The electronics of an underwater vehicle slide into a tubular hull from the stern, on a chassis with a round bulkhead in front. Four of these parts keep the front of the chassis centred on the way in. At 12 vehicles a year that makes 48.

Datum: hull axis and the bulkhead's rear face.
- Four 6 mm aluminium rods run aft from that face, at 77.5 mm radius and at 60°, 120°, 225° and 315°.
- The hull's bore has 90 mm radius. Near the stern it has an anodised seal seat of 90.75 mm radius, which must not be scratched.
- When home, a welded-in flange narrows the bore to about 88 mm radius up to 3 mm behind the bulkhead.
- The chassis may sit at most 0.7 mm off centre, so that a gear on it keeps at least 1 mm from the bow opening.
- Weight on the front end: about 20 N. Dry air.

Acetal slides on anodised aluminium without scratching it, and turns cleanly from bar. Each guide is a short roller shape that does not turn: its 5.9 mm bore is pressed on the 6 mm rod, so it needs no screw.

The radius is 12.1 mm, which puts the rim at 89.6 mm and leaves 0.4 mm to the bore. Between the lower two, 90° apart, the chassis can drop 0.4 / cos 45° = 0.57 mm. Sideways, where neighbours are 105° apart, it can shift 0.4 / cos 52.5° = 0.66 mm, just inside the 0.7 allowed.

The first 4 mm behind the bulkhead is a neck of 13 mm diameter. It reaches only 84 mm from the hull's axis, so it clears the flange that narrows the bore there. The shoulder behind it has a 2.5 mm chamfer, which rides over the 0.75 mm step from seal seat to bore. The whole guide is 13 mm long.

The part in FreeCAD (millimetres):

```python
"""Chassis guide. Four of them, pressed on the rods behind the bulkhead, ride in the tube's bore: they keep the chassis centred all the way in, so that the gear on it clears the bow opening. Drawn about its rod's axis, not the hull's: z = 0 is the bulkhead's rear face, and z runs aft."""

import FreeCAD as App
import Part
from FreeCAD import Vector

UP = Vector(0, 0, 1)
HULL_D = 190
HULL_WALL = 5
HULL_R = HULL_D / 2
ROD_D, ROD_R, GUIDE_L, GUIDE_NECK, GUIDE_PLAY = 6, 77.5, 13, (13, 4), 0.4


def section(*corners):
    """Half of a turned piece, as (r, z)."""
    points = [Vector(r, 0, z) for r, z in corners]
    return Part.Face(Part.makePolygon(points + points[:1]))


HULL_BORE_R = HULL_R - HULL_WALL
GUIDE_R = HULL_BORE_R - GUIDE_PLAY - ROD_R

neck, shoulder = GUIDE_NECK[0] / 2, GUIDE_NECK[1]
guide = section(
    (0, 0), (neck, 0), (neck, shoulder),
    (GUIDE_R - 2.5, shoulder), (GUIDE_R, shoulder + 2.5),
    (GUIDE_R, GUIDE_L - 0.8), (GUIDE_R - 0.8, GUIDE_L),
    (0, GUIDE_L),
).revolve(Vector(0, 0, 0), UP, 360)
bore = Part.makeCylinder((ROD_D - 0.1) / 2, GUIDE_L + 2, Vector(0, 0, -1))

result = guide.cut(bore)
Part.show(result)
```
